Turned by a handle, this screw closes a vise jaw with 9.8 kN, draws it back by hand, must stand the same 9.8 kN when the jaw is wound back against its stop with a tommy bar, and must hold when let go. All distances run from the flat floor of the jaw's socket, which is 11.2 mm across and 20 mm deep: a fixed 7 mm dog stands across the socket, centred at 8.2 mm, with its point 3.65 mm from the axis; the nut, Tr14x3 right hand with an 11 mm bore, starts at 20 mm when the vise is open, and the post behind it ends at 139 mm when shut, where the handle must stay clear. The handle has a 10 mm bore, 24 mm deep, and a 5 mm cross pin 6.5 mm from its face, and passes on up to 17 N m; the screw is fitted through the nut from the handle's side, works in oil and grit, and is made 1,500 times a year.

The tip has to pass an 11 mm bore, so it is 10.8 mm across; it also floats in the socket and can't lift the jaw. A ring groove, 7.8 mm wide from 4.5 mm, gives the dog 0.2 mm of end play, so clamping goes through the tip's face and not through the dog.

The groove's 6.5 mm neck is the weakest section: 9.8 kN / 33.2 mm² = 295 MPa. That calls for quenched and tempered 42CrMo4, with tip and groove induction hardened against wear.

With one dog, the neck doesn't stand the jaw being wound back against its stop with the bar. That dog pulls about 4.5 mm off the axis: 9.8 kN x 4.5 mm = 44 N m, and 44 N m / 27 mm³ = 1,630 MPa of bending. With the 295 MPa of pull that is over 1,900 MPa, about twice the tempered steel's yield of 900 MPa. So the jaw's designer is asked for a second 7 mm dog opposite the first, also centred at 8.2 mm with its point 3.65 mm from the axis; the ring groove takes both. The screw isn't to be made before the jaw has the second dog. The dogs are to be matched in diameter and their bearing sides in line within 0.05 mm, so that both pull. At that limit the tip tilts by 0.05 mm / 9 mm = 0.0056 rad, which bends the 7.8 mm long neck to 210,000 MPa x 3.25 mm x 0.0056 / 7.8 mm = 490 MPa; with the pull that is 785 MPa, under the yield.

The thread's 4.4 degree lead angle is below the friction angle of oiled steel, so it locks itself. From groove to thread the screw is 10.3 mm, under the 10.5 mm root, so the threading tool runs free.

At 147 mm a square shoulder locates the handle, 8 mm clear of the post when shut. The 9.96 mm shank, 22 mm long, is cross-drilled for the pin. The screw is turned from bar.

CAD program (CadQuery, mm):

```python
"""Lead screw. Origin: the face of the tip."""

from math import radians, tan
import cadquery as cq

BREAK = 0.5
DOG_D = 7
THREAD_D, PITCH, FLANK = 14, 3, 15
ROOT_D = 10.5
ROOT_W = 1.02
SOCKET_D = 11.2
SOCKET_DEPTH = 20
THREAD_L = 126
TIP_D, TIP_L = SOCKET_D - 0.4, SOCKET_DEPTH + 1  # the tip passes the nut, and floats so that it can't lift the jaw
GROOVE_D, GROOVE_W, GROOVE_AT = 6.5, DOG_D + 0.8, 4.5  # ring groove for two opposite dogs, its start from the tip's face
RUN_IN_D = ROOT_D - 0.2  # from the groove to the thread
CENTRE_D = 3  # centre hole
HANDLE_BORE, SHANK_L = 10, 22
SHANK_D = HANDLE_BORE - 0.04
SHOULDER_D = THREAD_D - 2 * BREAK  # the handle butts on this square face, and both pin holes are jigged from it
SHOULDER = TIP_L + THREAD_L
SCREW_L = SHOULDER + SHANK_L
LEAD_IN = (THREAD_D - TIP_D) / 2 * tan(radians(30))
PIN_D = 5
PIN_AT = 6.5


def drill_point(d, angle=140):
    return d / 2 / tan(radians(angle / 2))


def thread_turn(root_d, open_d, root_w):
    """One turn of the trapezoidal groove, from its root out past the crest."""
    open_w = root_w + abs(open_d - root_d) * tan(radians(FLANK))
    helix = cq.Wire.makeHelix(PITCH, PITCH, root_d / 2)
    return (
        cq.Workplane("XZ")
        .polyline([(root_d / 2, -root_w / 2), (open_d / 2, -open_w / 2), (open_d / 2, open_w / 2), (root_d / 2, root_w / 2)])
        .close()
        .sweep(helix, isFrenet=True)
    )


groove = thread_turn(ROOT_D, THREAD_D + 0.4, ROOT_W)
screw = (
    cq.Workplane("XZ")
    .polyline([
        (0, drill_point(CENTRE_D, 60)),
        (CENTRE_D / 2, 0),
        (TIP_D / 2 - BREAK, 0),
        (TIP_D / 2, BREAK),
        (TIP_D / 2, GROOVE_AT),
        (GROOVE_D / 2, GROOVE_AT),
        (GROOVE_D / 2, GROOVE_AT + GROOVE_W),
        (RUN_IN_D / 2, GROOVE_AT + GROOVE_W),
        (RUN_IN_D / 2, TIP_L),
        (TIP_D / 2, TIP_L),
        (THREAD_D / 2, TIP_L + LEAD_IN),
        (THREAD_D / 2, SHOULDER - BREAK),
        (SHOULDER_D / 2, SHOULDER),
        (SHANK_D / 2, SHOULDER),
        (SHANK_D / 2, SCREW_L - BREAK),
        (SHANK_D / 2 - BREAK, SCREW_L),
        (0, SCREW_L),
    ])
    .close()
    .revolve(360, (0, 0, 0), (0, 1, 0))
)
for turn in range(int(TIP_L / PITCH) - 1, int(SHOULDER / PITCH) + 1):
    screw = screw.cut(groove.translate((0, 0, turn * PITCH)))

pin_hole = cq.Workplane("XZ", origin=(0, 0, SHOULDER + PIN_AT)).circle(PIN_D / 2).extrude(THREAD_D, both=True)

result = screw.cut(pin_hole)
```
